Joins a microphone's head to its body. Datum: the top shoulder of the body tube, z = 0; 0° is the back.
- Tube: 45 mm outside, with a lip 43.6 mm across and 2.5 mm high.
- Chassis collar: 41.8 mm across, z = 1.5 to 8, tapped M2.5 at 60°, 180° and 300°, z = 5.
- Head neck: 21.5 mm across, foot at z = 14, tapped M2.5 at 8.25 mm in front of and behind the centre. Two 2.1 mm wire sleeves pass at (7.6, ±4.3).
- A 5.8 mm post passes through the centre and must be free to move 0.8 mm sideways. A 2 mm rubber buffer, 10 mm across, is pressed up from below by a washer 3.9 mm under the neck's foot.
- Two 2.8 mm switch levers leave at 125° and 235°, z = -1.7, and swing 12° each way.
- A knock of 40 N may act on the head, 31 mm above the neck's foot.
- It earths the head to the chassis. 4,000 a year.

Two diameters have to meet here, so the cap is a stepped shell: 47.4 mm over the tube, then 30 mm round the neck. It is die-cast in zinc with 1 degree of outside draft, and its roofs are 2.2 mm thick.

The neck sits in a recess 1.2 mm deep, which centres it before the two screws go in from below. A 40 N knock gives 40 × 0.031 = 1.2 N m there. Levered over the neck's edge, 19 mm from the far screw, that is about 65 N, little for an M2.5.

The hole for the post is 7.4 mm, which gives the 0.8 mm all round. The roof and the squeezed buffer together fill the 3.9 mm down to the washer.

Below, the bores for collar and lip are turned after casting, because cast draft would leave them loose. Three countersunk holes take the radial screws. Two shallow arches in the rim clear the switch levers. The seats of neck and chassis are masked from the paint, for the earth.

The part in CadQuery (millimetres):

```python
"""Cap."""

import math
import cadquery as cq

BASE_H = 9.5
SLEEVE_H = 41.5
BODY_BORE = 42
SLEEVE_LIP_D = 43.6
SLEEVE_LIP = 2.5
NOTCH_W = 5.3
CAP_D, CAP_H, CAP_ROUND, STEP_D, STEP_H, STEP_ROUND = 47.4, 10.5, 1.4, 30, 4.7, 2
CAP_WALL, CAP_RECESS_D, CAP_HOLE_D, NECK_SEAT = 2.2, 25, 7.4, 1.2
CAP_SCREW_Z, CAP_SCREW_ANGLES, CAP_SINK_D = 5, (60, 180, 300), 4.9
PAINT_FIT = 0.2
CAST_FIT = 0.3
POWDER_FIT = 0.5
EDGE, DRAFT, CAST_ROUND = 0.3, 1, 0.4
NECK_D = 21.5
LEAD_HOLE_D = 2
LEAD_WAYS = ((7.6, -4.3), (7.6, 4.3))
ISOLATOR_W = 11.5
TOGGLE_ANGLE = 235
TOGGLE_Z = 66.8
TOGGLE_ANGLES = (TOGGLE_ANGLE, 360 - TOGGLE_ANGLE)  # the high-pass switch mirrors the low-pass one
NUT_H = 8.5
CRADLE_H = 9
BASE_Z = NUT_H + CRADLE_H
SLEEVE_Z = BASE_Z + BASE_H
CAP_Z = SLEEVE_Z + SLEEVE_H
CAP_SEAT = CAP_H + STEP_H - NECK_SEAT


def radial(angle, r, z):
    """A workplane on a cylinder about z, looking outward."""
    x, y = math.cos(math.radians(angle)), math.sin(math.radians(angle))
    return cq.Workplane(cq.Plane(origin=(r * x, r * y, z), xDir=(0, 0, -1), normal=(x, y, 0)))


def cap_casting():
    recess = (
        cq.Workplane("XY")
        .circle(CAP_RECESS_D / 2)
        .extrude(CAP_SEAT - CAP_WALL, taper=3)
        .faces(">Z")
        .edges()
        .fillet(CAST_ROUND)
    )
    neck = cq.Workplane("XY", origin=(0, 0, CAP_SEAT)).circle((NECK_D + CAST_FIT) / 2).extrude(NECK_SEAT)
    step = (
        cq.Workplane("XY", origin=(0, 0, CAP_H))
        .circle(STEP_D / 2)
        .extrude(STEP_H, taper=DRAFT)
        .faces(">Z")
        .edges()
        .fillet(STEP_ROUND)
    )
    cap = (
        cq.Workplane("XY")
        .circle(CAP_D / 2)
        .extrude(CAP_H, taper=DRAFT)
        .faces(">Z")
        .edges()
        .fillet(CAP_ROUND)
        .union(step)
        .edges("%CIRCLE")
        .filter(lambda e: abs(e.radius() - STEP_D / 2) < 0.001)
        .fillet(CAST_ROUND)
        .cut(recess)
        .cut(neck)
    )
    top = cq.Workplane("XY", origin=(0, 0, CAP_H + STEP_H))
    cap = cap.copyWorkplane(top).hole(CAP_HOLE_D)
    cap = cap.copyWorkplane(top).rarray((NECK_D + ISOLATOR_W) / 2, 1, 2, 1).hole(2.9)
    cap = cap.copyWorkplane(top).pushPoints(LEAD_WAYS).hole(LEAD_HOLE_D + POWDER_FIT)
    for angle in TOGGLE_ANGLES:
        cap = cap.cut(radial(angle, 0, TOGGLE_Z - CAP_Z).circle(NOTCH_W / 2).extrude(CAP_D))
    return cap


cap = (
    cap_casting()
    .cut(cq.Workplane("XY").circle(BODY_BORE / 2).extrude(CAP_H - CAP_WALL))
    .cut(cq.Workplane("XY").circle((SLEEVE_LIP_D + PAINT_FIT) / 2).extrude(SLEEVE_LIP + EDGE))
)
for angle in CAP_SCREW_ANGLES:
    cap = cap.copyWorkplane(radial(angle, CAP_D / 2, CAP_SCREW_Z)).cskHole(2.7, CAP_SINK_D, 90, depth=4)

result = cap
```
